- Two identical spacers hold one small circuit board above another in a backpack worn by an insect. This is one of them; 40 are needed a year.
- Datum: centre of the lower board's top face, x across, +y forward, in mm.
- Upper board: 15.2 wide, 29 long, centred on x = y = 0 and parallel to the lower one.
- The spacers are centred at x = 0, y = 7.0 and y = -8.7.
- Between the boards, a lead 1.0 thick runs along the left edge, over solder joints 0.5 high. It must not be pinched.
- Thin wires run fore and aft outside x = ±5.5, and cross sideways ahead of y = 8.8.
- The spacer must hold both boards, insulate them, and cover little of their faces.
- Worst load on the pair: 0.15 N in any direction, acting 17 mm above the datum.
- Dry use. Every millimetre of height makes the animal less steady.

Spacing, insulating and holding can be one piece, so I cut the pad from double-sided foam tape. A laser does it without a die, which 40 pieces a year would not repay.

Thickness comes from the lead: 1.0 mm on top of a 0.5 mm solder joint needs 1.5 mm. I choose 2.0 mm, which leaves 0.5 mm spare.

The pad is 10 mm wide. Its ends stop at x = ±5.0, half a millimetre short of the wires, and still support the upper board over two thirds of its width against rocking.

Front to back, 2 mm is enough. The forward pad ends at y = 8.0, clear of the crossing wires, and most of both boards stays free. A sideways load is the worst: 0.15 N × 17 mm on the pair's section modulus of 67 mm³ pulls at the pad ends with 38 kPa, which sets the tape's grade. The corners have a 0.3 mm radius.

The part in build123d (millimetres):

```python
"""Radio pad, drawn about its own centre, with its underside at z = 0. In place, that centre lies at y = 7.0 or y = -8.7 from the datum."""

from build123d import *

RADIO_PAD = (10.0, 2.0, 2.0)
PAD_R = 0.3
size = RADIO_PAD

with BuildPart() as pad:
    with BuildSketch():
        RectangleRounded(*size[:2], PAD_R)
    extrude(amount=size[2])

result = pad.part
```
